Design the cover for a robot's shoulder, through which fitters reach screws and wiring.

- The housing's skin is an upright cylinder of 160 mm meeting a level one of 160 mm. The upright one ends in a dome 80 mm above the crossing of their axes: crown radius 112 mm, edge radius about 34 mm. The cover continues this skin.
- The opening's plane slants 45°, facing up and away from the level cylinder, 4 mm out from the crossing.
- In that plane, with x pointing down the slope from the crossing, M4 threads lie at (99.2, 0), (63.5, ±55.2) and (-49.9, ±63.8). Screw heads are 7 mm across, with a captive O-ring under each.
- A 2 mm foam gasket wants about a third of squeeze.
- A lamp board, 36 x 38 mm with two holes 29 mm apart, hangs inside behind a light strip of about 54 x 11 mm.
- Live wiring below, coolant outside. 3,000 a year.

At this volume a double-curved shell is a moulding. I use flame-retardant PC-ABS, because live wiring lies underneath. The wall is 2.5 mm and thickens toward the rim.

The rim does the sealing. An outer lip 1.2 mm wide comes down to 0.5 mm from the housing and hides the foam from the jet. Behind it a land presses the gasket to 1.3 mm, a squeeze of 35%.

Plastic creeps under a screw head and would let the foam relax. So each of the five bosses has a 6 mm seat for a steel sleeve, and the screw clamps steel on metal. The sleeve is bonded in: the bond holds the cover down on the foam and keeps coolant from running past the sleeve, as the O-ring does under the screw head. Wells above them widen outward, to clear the heads and release from the mould.

Inside, two posts with 2.5 mm holes take tapping screws for the lamp board. A round-ended slot above the board takes the lens. Its flanks widen outward by 1°, and the lens is bonded in from outside.

The part in CadQuery (millimetres):

```python
"""Shoulder cover.

The finished cover's origin lies in the opening's plane, 4 mm out from the crossing of the axes: x points down the slope, z out of the housing.
The skin is worked out from the crossing itself: +X runs along the level cylinder (the barrel), +Y down the upright one (the tube).
"""

import cadquery as cq
from math import cos, exp, hypot, log, radians, sin

WALL = 4
COVER_WALL = 2.5
RADIUS = 80  # of the barrel, the ball and the tube
BARREL_L, TUBE_L = 122, 127
BLEND, SLANT, OFFSET = 12, 45, 4
SCREWS = (0, 41, -41, 128, -128)
CROWN = (112, 24)
POINTS = 48


def height(x, y, z):
    """How far a point stands outside the skin: barrel, ball and tube, blended in the crotch."""
    barrel = hypot(min(x, 0), y, z) - RADIUS
    # the tube ends in a flat dome; an "edge" of 24 blends its rim to a radius of about 34
    dome, edge = CROWN
    side, top = hypot(x, z) - RADIUS + edge, hypot(x, min(y + RADIUS - dome, 0), z) - dome + edge
    tube = max(side, top) - edge + max(edge / 2 - abs(side - top), 0) ** 2 / (2 * edge) * min(max(-y / 40, 0), 1) ** 2
    blend = BLEND * min(max(x, 0) * max(y, 0) / RADIUS ** 2, 1)
    if min(barrel, tube) < -2 * WALL - blend:
        return min(barrel, tube)
    return min(barrel, tube) - max(2 * blend - abs(barrel - tube), 0) ** 2 / (8 * blend or 1)


def reach(start, way, depth):
    """The point that lies depth under the skin, going from start along way."""
    near, far = 0, 200
    while far - near > 1e-4:
        mid = (near + far) / 2
        near, far = (mid, far) if height(*(a + mid * b for a, b in zip(start, way))) < -depth else (near, mid)
    return cq.Vector(*start) + cq.Vector(*way) * near


def sections(depth):
    """Outlines from the barrel's end round the corner and along the tube; they fan out about the crotch."""
    pivot, out = RADIUS + BLEND + 6, []
    step = RADIUS * 4.5 / POINTS
    stations = [0]
    while stations[-1] < TUBE_L + 45:
        stations.append(stations[-1] + step * min(1 + stations[-1] / pivot / 2, 1.8))
    while -stations[0] < BARREL_L + 45 or len(stations) % 2 or len(stations) < 30:  # an even count gives a cubic loft
        stations = [stations[0] - step * min(1 - stations[0] / pivot / 2, 1.4)] + stations
    for s in stations:
        x, y = max(-s, 0), max(s, 0)
        dx, dy = (pivot + 14 * log(1 + exp((t - pivot) / 14)) - t for t in (x, y))
        dx, dy = dx / hypot(dx, dy), dy / hypot(dx, dy)
        turns = [radians(20 + 360 * k / POINTS) for k in range(POINTS)]
        points = [reach((x, y, 0), (dx * cos(t), dy * cos(t), sin(t)), depth) for t in turns]
        n, ring = POINTS // 4, points * 2
        ways = [(ring[k * n + 1] - ring[k * n - 1]) * (2 / 3) - (ring[k * n + 2] - ring[k * n - 2]) * (1 / 12) for k in range(5)]
        out.append(cq.Wire.assembleEdges([
            cq.Edge.makeSpline(ring[k * n:k * n + n + 1], tangents=ways[k:k + 2], parameters=list(range(n + 1)), scale=False)
            for k in range(4)]))
    return out


def skin(depth=0):
    """The link's outer body, or the body that lies depth inside it. It runs on past the seams."""
    return cq.Solid.makeLoft(sections(depth))


# The plane of the cover's seam: z points out through the cover, x to its tip.
C, S = cos(radians(SLANT)), sin(radians(SLANT))
RIM = cq.Plane(origin=(-C * OFFSET, -S * OFFSET, 0), xDir=(-S, C, 0), normal=(-C, -S, 0))

BOND = 0.05


def turned(corners):
    """A solid from (radius, z) corners, revolved about Z."""
    return cq.Workplane("XZ").polyline(corners).close().revolve(360, (0, 0), (0, 1))


def placed(solid, z, places):
    """Copies of a solid at the places, all at height z."""
    return cq.Workplane("XY", origin=(0, 0, z)).pushPoints(places).eachpoint(lambda loc: solid.moved(loc))


BOARD_PITCH = 29
BOARD_HOLES = [(0, -BOARD_PITCH / 2), (0, BOARD_PITCH / 2)]
SCREW_DEPTH = 7
BOSS_R = 6
COVER_GAP = 1.3
COVER_SEAM, COVER_LIP, COVER_LAND = 0.5, 1.2, 4  # a lip hides a cover's gasket, and the land behind it reaches so far under the skin
LIMITER = (4.3, 6, 4)


def on_rim(angle, depth, above=0):
    """The place in a cover's seam, or so far above it, that lies depth under the skin."""
    start = RIM.origin + RIM.zDir * above
    way = RIM.xDir * cos(radians(angle)) + RIM.yDir * sin(radians(angle))
    return RIM.toLocalCoords(reach(start.toTuple(), way.toTuple(), depth)).toTuple()[:2]


def rim_outline(depth, above=0):
    points = [cq.Vector(*on_rim(angle + 90, depth, above), 0) for angle in range(0, 360, 10)]
    return cq.Wire.assembleEdges([cq.Edge.makeSpline(points, periodic=True)])


COVER_SCREWS = [tuple(round(v, 1) for v in on_rim(angle, SCREW_DEPTH)) for angle in SCREWS]
LENS_X, LENS_L, LENS_W, LAMP_X, LAMP_Z = -20, 54, 11, -14, 54


def dome(depth, z):
    """What lies of the skin, or of a body under it, above z in the cover's own frame."""
    above = cq.Workplane("XY", origin=(0, 0, z)).box(300, 300, 150, centered=(True, True, False))
    return cq.Workplane(obj=skin(depth).moved(cq.Location(RIM).inverse)).intersect(above)


def drafted(outline, z0, z1, apex):
    """A prism whose flanks lean toward a far point on the z axis."""
    return cq.Workplane(obj=cq.Solid.makeLoft(
        [outline.scale(1 - z / apex).moved(cq.Location(cq.Vector(0, 0, z))) for z in (z0, z1)]))


def cover_room():
    """The hollow of a cover, which leaves a boss round each screw; and the rebate for the gasket."""
    boss = cq.Solid.makeCone(BOSS_R, BOSS_R + 1, 80)
    # posts for the lamp board
    post = turned([(1.25, 0), (3, 0), (3.3, 30), (0, 30), (0, 16), (1.1, 16)]).val()
    return (
        dome(COVER_WALL, COVER_SEAM - 1)
        .intersect(drafted(rim_outline(COVER_LAND, COVER_GAP), -2, 110, 3000))  # the wall thickens toward the land
        .cut(placed(boss, -1, COVER_SCREWS))
        .cut(placed(post, LAMP_Z, [(LAMP_X + x, y) for x, y in BOARD_HOLES]))
        .union(drafted(rim_outline(COVER_LIP, COVER_GAP), -1, COVER_GAP, 1000))
    )


def cover_outside():
    """A cover before it is hollowed, with the wells for its screws."""
    seat, floor = (LIMITER[1] + BOND) / 2, LIMITER[2]
    well = turned([(0, COVER_GAP), (seat, COVER_GAP), (seat + 0.05, floor), (3.8, floor), (4.8, 80), (0, 80)]).val()
    return dome(0, COVER_SEAM).cut(placed(well, 0, COVER_SCREWS))


lens_prism = cq.Workplane("XY", origin=(LENS_X, 0, 45)).slot2D(LENS_L, LENS_W).extrude(50, taper=-1)

result = cover_outside().cut(cover_room()).cut(lens_prism)
```
